Two battery packs ride side by side in a drone's body. They need a floor that they can be strapped to and can't slide off.

- Packs: each 90 wide, 205 long, 125 high, 4.7 kg, with edges rounded to 4 mm. Both together press down with up to 390 N in a hard landing, and push endways with 92 N if the aircraft is stood on end.
- Two straps, 25 wide, pass round both packs, 52 mm before and behind the middle.
- The floor lies on a frame plate that supports it on a cross tie in the middle and on bands 88 to 100 mm before and behind it. M3 threads are at (±72, ±115).
- Rubber grommets, 25 mm across, stand up from that plate at (±102, 0).
- Room: 210 × 250 mm.
- 60 a year, and light.

The frame below carries the weight, so the deck can be thin sheet, 1.21 mm, on a 186 × 242 mm outline. Eight windows of 70 × 38 mm lighten it.

Straps alone would let the packs creep endways. The deck's own ends are bent up as stops, 92 mm wide and nearly 15 mm above the floor, with 0.5 mm of play at each end of the packs. Both packs pushing at the top edge give 92 × 14.8 / 22.4 = 61 MPa at the bend, well below yield. The bends are why the sheet is 5052-H32, which takes an inside radius of 1.5 mm without cracking. Relief slots end each bend cleanly.

The flat corners beside the stops reach out to the four screws. Notches 30 mm long in the sides let the straps pass close against the packs and keep them in place. Two round notches clear the grommets.

The part in FreeCAD (millimetres):

```python
"""Deck."""

import math
import FreeCAD as App
import Part
from FreeCAD import Vector

BEARINGS = (0, 60, 120, 180, 240, 300)
SIDE_BEARINGS = (0, 180)
SHEET = 1.21
M3_CLEAR = 3.4
SIDE_ROOT, END_ROOT = 128, 186  # from the middle; the frame's grommets lie CABLE_HOLE_IN inside these radii
CABLE_HOLE_IN = 26
GROMMET_D = 25
BATTERY = (90, 205, 125)
DECK, DECK_WINDOW, DECK_WINDOW_PITCH = (186, 242), (70, 38), 46
DECK_SCREWS = [(sx * 72, sy * 115) for sy in (-1, 1) for sx in (-1, 1)]
STOP_Y, STOP_W, STOP_H, STOP_R, STOP_RELIEF, STOP_CORNER = BATTERY[1] / 2 + 0.5, 92, 16, 1.5, 2, 4  # the deck's ends are bent up, and hold the packs fore and aft
STRAP_Y = 52
STRAP_W = 25
Z = Vector(0, 0, 1)
sin = lambda degrees: math.sin(math.radians(degrees))
cos = lambda degrees: math.cos(math.radians(degrees))
polar = lambda r, degrees: (r * cos(degrees), r * sin(degrees))
root_of = lambda bearing: SIDE_ROOT if bearing in SIDE_BEARINGS else END_ROOT
CABLE_HOLES = [polar(root_of(b) - CABLE_HOLE_IN, b) for b in BEARINGS]


def holes(spots, d):
    """Circles at these spots, to be cut from a sketch."""
    return [Part.Face(Part.Wire(Part.makeCircle(d / 2, Vector(*spot, 0)))) for spot in spots]


def rounded_rectangle(length, width, radius, x=0, y=0):
    """A face with rounded corners, centred on x, y."""
    dx, dy = length / 2 - radius, width / 2 - radius
    corners = [(dx, dy), (-dx, dy), (-dx, -dy), (dx, -dy)]
    arcs = [
        Part.makeCircle(radius, Vector(x + cx, y + cy, 0), Z, 90 * i, 90 * (i + 1))
        for i, (cx, cy) in enumerate(corners)
    ]
    edges = []
    for i, arc in enumerate(arcs):
        edges += [Part.makeLine(arcs[i - 1].Vertexes[-1].Point, arc.Vertexes[0].Point), arc]
    return Part.Face(Part.Wire(edges))


STOP_BEND_Y = STOP_Y - STOP_R


def stop_notch():
    """The gap around a stop, with a round-ended relief at each end of the bend."""
    inner, outer = STOP_W / 2, STOP_W / 2 + STOP_RELIEF
    middle = (inner + outer) / 2
    relief_y = STOP_BEND_Y - STOP_RELIEF
    tip_y = relief_y - STOP_RELIEF / 2
    far_y = DECK[1] / 2 + 10
    left = Part.Arc(Vector(-outer, relief_y, 0), Vector(-middle, tip_y, 0), Vector(-inner, relief_y, 0)).toShape()
    right = Part.Arc(Vector(inner, relief_y, 0), Vector(middle, tip_y, 0), Vector(outer, relief_y, 0)).toShape()
    bend = Part.makePolygon([
        Vector(-inner, relief_y, 0),
        Vector(-inner, STOP_BEND_Y, 0),
        Vector(inner, STOP_BEND_Y, 0),
        Vector(inner, relief_y, 0),
    ])
    outside = Part.makePolygon([
        Vector(outer, relief_y, 0),
        Vector(outer, far_y, 0),
        Vector(-outer, far_y, 0),
        Vector(-outer, relief_y, 0),
    ])
    return Part.Face(Part.Wire([left] + bend.Edges + [right] + outside.Edges))


def deck_plan():
    """What stays flat of the deck."""
    notch = stop_notch()
    cuts = [notch, notch.rotated(Vector(0, 0, 0), Z, 180)]
    for sx in (-1, 1):
        for sy in (-1, 1):
            cuts.append(rounded_rectangle(DECK[0] - 2 * BATTERY[0], STRAP_W + 5, 2, sx * DECK[0] / 2, sy * STRAP_Y))
        for row in (-1.5, -0.5, 0.5, 1.5):
            cuts.append(rounded_rectangle(*DECK_WINDOW, 8, sx * BATTERY[0] / 2, row * DECK_WINDOW_PITCH))
    cuts += holes(CABLE_HOLES[::3], GROMMET_D + 2) + holes(DECK_SCREWS, M3_CLEAR)
    return rounded_rectangle(*DECK, 14).cut(cuts).Faces[0]


plan = deck_plan()

# Stop: the bend and the upright in one profile
x = -STOP_W / 2
bend_z = SHEET + STOP_R
outer_r = STOP_R + SHEET
outer_bend = Part.Arc(
    Vector(x, STOP_BEND_Y, 0),
    Vector(x, STOP_BEND_Y + outer_r * sin(45), bend_z - outer_r * cos(45)),
    Vector(x, STOP_Y + SHEET, bend_z),
).toShape()
upright = Part.makePolygon([
    Vector(x, STOP_Y + SHEET, bend_z),
    Vector(x, STOP_Y + SHEET, STOP_H),
    Vector(x, STOP_Y, STOP_H),
    Vector(x, STOP_Y, bend_z),
])
inner_bend = Part.Arc(
    Vector(x, STOP_Y, bend_z),
    Vector(x, STOP_BEND_Y + STOP_R * sin(45), bend_z - STOP_R * cos(45)),
    Vector(x, STOP_BEND_Y, SHEET),
).toShape()
root = Part.makeLine(Vector(x, STOP_BEND_Y, SHEET), Vector(x, STOP_BEND_Y, 0))
profile = Part.Face(Part.Wire([outer_bend] + upright.Edges + [inner_bend, root]))
stop = profile.extrude(Vector(STOP_W, 0, 0))
top_corners = [
    e for e in stop.Edges
    if abs(e.CenterOfMass.z - STOP_H) < 0.001 and abs(abs(e.CenterOfMass.x) - STOP_W / 2) < 0.001
]
stop = stop.makeFillet(STOP_CORNER, top_corners)

deck = plan.extrude(Vector(0, 0, SHEET))
deck = deck.multiFuse([stop, stop.rotated(Vector(0, 0, 0), Z, 180)]).removeSplitter()

result = deck
Part.show(result)
```
